- Datum: x from the battery's middle plane; y and z from the floor under the vehicle's middle.
- The piece holds a 45 kg sealed battery in a driverless vehicle and ties two cross members together, at y = −37 and y = 270. It is welded to their upright faces, which are flat from z 240 to 350; their undersides lie at z 220.
- Battery: 436 × 280 × 154, centred at y 120, underside z 203. It hangs on two ears, underside z 300, that reach x = ±254 and are 140 long; M6 screws at x ±244, y 120 ± 53.
- It must go in one way round only: one ear has a 12 mm hole at (244, 140) for a locating screw.
- A beam with the rear wheel pivots is welded underneath, z 193, centred at y 190: up to 11.7 kN upward.
- An isolator switch hangs on the wall at −x: M4 at y 141 and 219, z 216.
- Swinging levers keep x beyond −246 and 234 below z 230.
- Open to splashes from below; water must run off. 100 a year.

The battery hangs by its ears, so the natural section is a hat: a floor, two walls and two flanges at the ears' height. It is laser cut and bent from 6 mm S235, 307 mm long, open at both ends so that water runs out, through the 21 mm between its floor and the cross members' undersides.

Inside it is 444 wide, 4 mm clear of the pack on each side and underneath. The outer walls stand at ±228, 6 mm from the nearer lever. The flanges reach ±262, past the ears' ends; they are flat from ±234, beyond the bend, and so bear the outer 20 mm of each ear.

The pivots load it harder than the battery does. Over the 307 mm span, 11.7 kN at 80 mm from one end gives about 690 Nm. The two walls alone, 107 high, have 22,900 mm³, so 30 MPa.

The flanges are tapped M6 for the ears, with a fifth thread for the locating screw: its head fits the hole in one ear only. The isolator's M4 threads are in the left wall.

CAD program (build123d, mm):

```python
"""Battery tray."""

from build123d import *

WALL = 6  # sheet thickness
FRONT_TRAY_Y = (-470, -37)
REAR_TRAY_Y = (270, 470)
BATTERY_AT, BATTERY, BATTERY_Z, BATTERY_PLAY = (6, 120), (436, 280, 154), 203, 4
BATTERY_EAR_Z = 300
BATTERY_HOLES = (488, 106)
CRADLE_FLANGE, BATTERY_KEY = 40, (244, 20)  # a screw's head under one ear lets the pack down one way round only
ISOLATOR_AT = (180, 228)
NOSE_DEVICES, NOSE_Z = {"Wireless client": -155, "Backup supply": 155}, 280  # devices that hang elsewhere, not on this piece
LUGS = {"Isolator": (39, 12), "Wireless client": (77, 45), "Backup supply": (72, 45)}  # a device on a wall hangs on two lugs: across, and off its middle
SIDES = (-1, 1)
DOWN = (Align.CENTER, Align.CENTER, Align.MAX)
CUT = Mode.SUBTRACT
X, Y, Z = Vector(1, 0, 0), Vector(0, 1, 0), Vector(0, 0, 1)


def at(x, y, z, up=Z, along=None):
    """A place whose own z points along up."""
    return Plane((x, y, z), x_dir=along, z_dir=up).location


def grid(dx, dy, x=0, y=0):
    return [(x + i * dx / 2, y + j * dy / 2) for j in SIDES for i in SIDES]


def drill(places, d, depth):
    with Locations(*places):
        Cylinder(d / 2, depth, align=DOWN, mode=CUT)


def folded(plane, t, r, *points):
    """The section of a sheet folded along a middle line, with inner radius r."""
    with BuildSketch(plane) as section:
        with BuildLine():
            FilletPolyline(*points, radius=r + t / 2)
        trace(line_width=t)
    return section.sketch


CRADLE_X = BATTERY[0] / 2 + BATTERY_PLAY + WALL
ISOLATOR = at(BATTERY_AT[0] - CRADLE_X, *ISOLATOR_AT, -X, Y)
WALL_DEVICES = {"Isolator": ISOLATOR, **{name: at(x, REAR_TRAY_Y[1], NOSE_Z, Y, -X) for name, x in NOSE_DEVICES.items()}}
LUG_HOLES = {name: [WALL_DEVICES[name] * Pos(s * dx, dy) for s in SIDES] for name, (dx, dy) in LUGS.items()}


def level(points, z):
    return [Pos(x, y, z) for x, y in points]


x, lip, z0, z1 = CRADLE_X - WALL / 2, CRADLE_X - WALL + CRADLE_FLANGE, BATTERY_Z - BATTERY_PLAY - WALL / 2, BATTERY_EAR_Z - WALL / 2
with BuildPart() as cradle:
    hat = folded(Plane.XZ.offset(-REAR_TRAY_Y[0]), WALL, WALL, (-lip, z1), (-x, z1), (-x, z0), (x, z0), (x, z1), (lip, z1))
    extrude(hat, REAR_TRAY_Y[0] - FRONT_TRAY_Y[1], dir=-Y)
    drill([Pos(0, BATTERY_AT[1]) * p for p in level(grid(*BATTERY_HOLES) + [BATTERY_KEY], BATTERY_EAR_Z)], 6, WALL)
    drill([Pos(-BATTERY_AT[0], 0) * p for p in LUG_HOLES["Isolator"]], 4, WALL)

result = cradle.part
```
